- Keeps dripping glue off the guides and belt under a moving table, over the full travel.
- Datum: x from the machine's centre, y rearward from the bridge's front, z from the bench.
- Held only at its ends, by posts with faces at y -398 and 149 and M3 threads at x ±40, z 165.
- Below it: a deck with its top at z 158.5 and an opening 112 wide to be covered; fixed stops within |x| 46, up to z 171; a carriage with its top at z 168 that travels between y -318 and 82.
- Beside it: the carriage's risers, from |x| 59 outward. Above it: the table's underside at z 189.
- An operator may lean on it with 80 N at mid-length, on the centre line; it must not touch the carriage.
- 200 a year.

This is a bridge 551 mm long, held only at its ends, with a carriage close under it. Its depth is limited from both sides, so the stiffness comes from a shallow channel: a flat top at z 180, 114 wide, with skirts 10.5 deep that end 1.5 mm above the carriage.

In 2 mm steel the section has about 1,100 mm⁴. Taken as simply supported, 80 N at mid-length bends it by 1.2 mm, with 90 MPa at the skirts' edges. In 1.5 mm sheet it would sag by 1.5 mm and touch.

The width overlaps the deck's opening by 1 mm a side and leaves 2 mm to the risers. The ends turn down over the posts with an 8 mm outer radius and stop 0.5 mm above the deck. Laser cutting and four bends make it; 2 mm reliefs part the end bends from the skirts.

CAD program (OpenSCAD, mm):

```openscad
// Y cover.

$fn = 96;
eps = 0.01;

T = 1.5;  // sheet of the covers
RIM_Z = 160;
DECK_Z = RIM_Z - T;
COVER_HALF = 57;
COVER_Z = 180;
COVER_Y = [-400, 151];
COVER_R = 8;
COVER_SKIRT = 10.5;
COVER_SCREWS = [[-40, 165], [40, 165]];
COVER_T = 2;  // it spans the whole travel, and bears a leaning hand
CLEAR_3 = 3.4;

front = COVER_Y[0];
rear = COVER_Y[1];
low = DECK_Z + 0.5;
relief = 2;
start = front + COVER_R + 5;
end = rear - COVER_R - 5;

// A rectangle with its two upper corners rounded.
module arch(x0, x1, z0, z1, r) {
    hull() {
        translate([x0, z0]) square([x1 - x0, z1 - r - z0]);
        for (x = [x0 + r, x1 - r])
            translate([x, z1 - r]) circle(r);
    }
}

// The section of a sheet bent down at both ends; r is the inside radius.
module folded(x0, x1, z0, z1, r, t = T) {
    difference() {
        arch(x0, x1, z0, z1, r + t);
        arch(x0 + t, x1 - t, z0 - eps, z1 - t, r);
    }
}

// The top with the front and rear flanges, cut away along the sides.
module ends() {
    cut = 2 * COVER_T + 1;
    difference() {
        translate([-COVER_HALF, 0, 0])
            rotate([90, 0, 90])
                linear_extrude(2 * COVER_HALF)
                    folded(front, rear, low, COVER_Z, COVER_R - COVER_T, COVER_T);
        for (x = [-COVER_HALF - eps, COVER_HALF - cut])
            translate([x, start - relief, COVER_Z - COVER_T - eps])
                cube([cut + eps, end - start + 2 * relief, COVER_T + 2 * eps]);
    }
}

// The top with the side skirts.
module sides() {
    translate([0, end, 0])
        rotate([90, 0, 0])
            linear_extrude(end - start)
                folded(-COVER_HALF, COVER_HALF, COVER_Z - COVER_SKIRT, COVER_Z, COVER_T, COVER_T);
}

difference() {
    union() {
        ends();
        sides();
    }
    for (p = COVER_SCREWS, y = [front, rear - COVER_T])
        translate([p[0], y - eps, p[1]])
            rotate([-90, 0, 0])
                cylinder(h = COVER_T + 2 * eps, d = CLEAR_3);
}
```
